An optical encoder needs a base that carries its board and holds its cover, which must come off without tools. Datum: the metal floor it stands on and the shaft axis; 0° to the right, 90° up.

- Floor: 16 mm hole with a 0.3 mm chamfer, 2.1 mm keying hole at 330° and M2 threads at 30°, 150°, 270°, all on a 20.9 mm circle.
- Shaft: 7.8 mm, turning.
- Board: 1.6 mm thick, underside 3 mm up, 11.4 mm centre hole, the same screw and key holes. Plugs are pushed onto it 21.4 mm above the axis.
- Cover: 15 mm radius, sides straight upward; its rim stands 1.5 mm above the floor and its shoulder 10.4 mm above the rim.
- Keep clear: leads at 0° beyond 16.8 mm, up to 3 mm above and below the axis; a plug at 190° beyond 15.5 mm, up to 2.1 mm above the axis. The leads' rubber seal, from 12 mm out at 0°, must be stopped by the base.

The screws must stay tight when warm. 800 a year.

Snap arms decide it: moulded polycarbonate is tough and springy, and one shot forms arms, bosses and key together.

The plate is 1.5 mm thick. A 15.9 mm spigot centres it in the floor, and a collar centres the board. One 2 mm peg enters both floor and board and keys them. The plate's 15 mm radius covers the seal's inner edge and stops short of the leads.

Two arms, 1.3 mm thick at the root, hook over the cover's shoulder. They bend about 0.8 mm over 10.8 mm, a strain near 1.3%, which PC bears repeatedly. Windows below the barbs let the mould form them without a slide.

Plastic creeps under a screw. So the bosses have 3.6 mm holes for brass sleeves and stop 0.1 mm short of the board, and metal takes the clamping. A rib supports the board where plugs are pushed in.

CAD program (CadQuery, mm):

```python
"""Encoder base."""

import math
import cadquery as cq

LEAD_IN = 0.3
REAR_PILOT_D = 16
PCB_T = 1.6
ENC_R, ENC_TOP, ENC_WALL, ENC_PCD, ENC_SCREWS = 15, 26.5, 1.5, 20.9, (30, 150, 270)
DRAFT, ARM_DRAFT, SHUT_OFF, ENC_FILLET, ENC_SPIGOT_FILLET = 1, 0.6, 3.5, 0.6, 0.4
ENC_SPIGOT_H, ENC_HOLE_D, ENC_COLLAR_D, ENC_BOSS_D, ENC_BOARD_Z = 1.5, 8.8, 11.2, 5.4, 3
LIMITER_D = 3.6
LIMITER_PROUD = 0.1
PEG_D = 2
PEG_ANGLE = 330
ARM_Y, ARM_W, ARM_ROOT, ARM_TIP, ARM_LAND, ARM_GAP = 7.5, 5, 1.3, 1.1, 0.4, 0.2
BARB, BARB_H, BARB_PLAY, WINDOW_W = 0.85, 3.6, 0.2, 3
STOP_W, STOP_T, STOP_H = 8, 1.3, 3
ENC_COVER_H = 10.4
ENC_BOARD_R = 13.2
HEADER_Y = 21.4
ENC_BOARD_FACE = ENC_BOARD_Z + PCB_T


def polar(r, degrees):
    return r * math.cos(math.radians(degrees)), r * math.sin(math.radians(degrees))


PEG_AT = polar(ENC_PCD / 2, PEG_ANGLE)
ENC_HOLES = [polar(ENC_PCD / 2, a) for a in ENC_SCREWS]
ON_FLOOR = (True, True, False)


def tombstone(r, top, corner_r, height):
    """The encoder's outline: round about the shaft, square above it."""
    return (
        cq.Workplane("XY")
        .moveTo(r, 0)
        .lineTo(r, top)
        .lineTo(-r, top)
        .lineTo(-r, 0)
        .threePointArc((0, -r), (r, 0))
        .close()
        .extrude(height)
        .edges("|Z and >Y")
        .fillet(corner_r)
    )


SLOPE, ARM_SLOPE, SHUT_OFF_SLOPE = (math.tan(math.radians(angle)) for angle in (DRAFT, ARM_DRAFT, SHUT_OFF))
BARB_Z = ENC_WALL + ENC_COVER_H + BARB_PLAY
ARM_IN = ENC_R + ARM_GAP
neck = ARM_IN - BARB_Z * ARM_SLOPE


def under_barb():
    """The window and the room under a barb: the steel that forms the barb rises here."""
    return (
        cq.Workplane("XY")
        .moveTo(ARM_IN - WINDOW_W / 2, ARM_Y)
        .rect(WINDOW_W, ARM_W)
        .workplane(offset=BARB_Z)
        .moveTo(neck - BARB, ARM_Y)
        .rect(2 * BARB, ARM_W - 2 * BARB_Z * SHUT_OFF_SLOPE)
        .loft()
    )


arm = [(ARM_IN, 0), (ARM_IN + ARM_ROOT, 0), (neck + ARM_TIP, BARB_Z + BARB_H), (neck + ARM_TIP - ARM_LAND, BARB_Z + BARB_H),  # the ramp runs across the tip
       (neck - BARB, BARB_Z + 0.4), (neck - BARB, BARB_Z), (neck, BARB_Z)]
snap = (
    cq.Workplane("XZ", origin=(0, ARM_Y, 0))
    .polyline(arm)
    .close()
    .extrude(ARM_W / 2, both=True)
    .intersect(
        cq.Workplane("XY", origin=(ARM_IN, ARM_Y, 0))
        .rect(ARM_W, ARM_W)
        .extrude(BARB_Z + BARB_H, taper=SHUT_OFF)
    )
)

arm_pad = (
    cq.Workplane("XY", origin=(0, ARM_Y, 0))
    .box(2 * (ARM_IN + ARM_ROOT + 1), ARM_W + 3, ENC_WALL, centered=ON_FLOOR)
    .edges("|Z")
    .fillet(1)
)
stop_pad = (
    cq.Workplane("XY", origin=(0, -ENC_R, 0))
    .box(STOP_W + 1, 2 * (ARM_GAP + STOP_T + 0.3), ENC_WALL, centered=ON_FLOOR)
    .edges("|Z")
    .fillet(0.5)
)
base = tombstone(ENC_R, ENC_TOP, 2, ENC_WALL).union(arm_pad).union(stop_pad)

# rib under the headers
rib = cq.Workplane("XY", origin=(0, HEADER_Y, ENC_WALL)).box(
    2 * ENC_BOARD_R - 4, 1, ENC_BOARD_Z - ENC_WALL, centered=ON_FLOOR
)
# centres the board
collar = (
    cq.Workplane(
        obj=cq.Solid.makeCone(
            ENC_COLLAR_D / 2 + ENC_BOARD_Z * SLOPE, ENC_COLLAR_D / 2 - PCB_T * SLOPE, ENC_BOARD_FACE
        )
    )
    .edges(">Z")
    .chamfer(LEAD_IN)
)
bosses = (
    cq.Workplane("XY", origin=(0, 0, ENC_WALL))
    .pushPoints(ENC_HOLES)
    .circle(ENC_BOSS_D / 2)
    .extrude(ENC_BOARD_Z - LIMITER_PROUD - ENC_WALL)
)
peg = (
    cq.Workplane("XY", origin=(PEG_AT[0], PEG_AT[1], -ENC_SPIGOT_H))
    .circle(PEG_D / 2)
    .extrude(ENC_SPIGOT_H + ENC_BOARD_FACE)
    .edges("%CIRCLE")
    .chamfer(LEAD_IN)
)
base = base.union(rib).union(collar).union(bosses).union(peg)
floor = base.faces("|Z").filter(lambda f: abs(f.Center().z - ENC_WALL) < 1e-4).val()
base = base.newObject([edge for root in floor.innerWires() for edge in root.Edges()]).fillet(ENC_FILLET)

# stop for the cover
stop = cq.Workplane("XY", origin=(0, -ARM_IN - STOP_T / 2, ENC_WALL)).box(
    STOP_W, STOP_T, STOP_H - ENC_WALL, centered=ON_FLOOR
)
base = base.union(stop).union(snap).union(snap.mirror("YZ"))
base = (
    base.edges("|Y")
    .filter(
        lambda e: abs(e.Center().z - ENC_WALL) < 1e-4 and ARM_IN < abs(e.Center().x) < ARM_IN + ARM_ROOT
    )
    .fillet(ENC_FILLET)
)
room = under_barb()
base = base.cut(room).cut(room.mirror("YZ"))

spigot = (
    cq.Workplane("XY")
    .circle((REAR_PILOT_D - 0.1) / 2)
    .circle(REAR_PILOT_D / 2 - ENC_WALL)
    .extrude(-ENC_SPIGOT_H)
    .faces("<Z")
    .edges(cq.selectors.RadiusNthSelector(-1))
    .chamfer(LEAD_IN)
)
base = (
    base.union(spigot)
    .edges("%CIRCLE")
    .filter(
        lambda e: abs(e.Center().z) < 1e-4
        and REAR_PILOT_D / 2 - ENC_WALL - 0.01 < e.radius() < REAR_PILOT_D / 2
    )
    .fillet(ENC_SPIGOT_FILLET)
)

shaft_hole = cq.Solid.makeCone(ENC_HOLE_D / 2, ENC_HOLE_D / 2 + ENC_BOARD_FACE * SLOPE, ENC_BOARD_FACE)
screw_holes = cq.Workplane("XY").pushPoints(ENC_HOLES).circle(LIMITER_D / 2).extrude(ENC_BOARD_FACE)
base = base.cut(cq.Workplane(obj=shaft_hole)).cut(screw_holes)

result = base
```
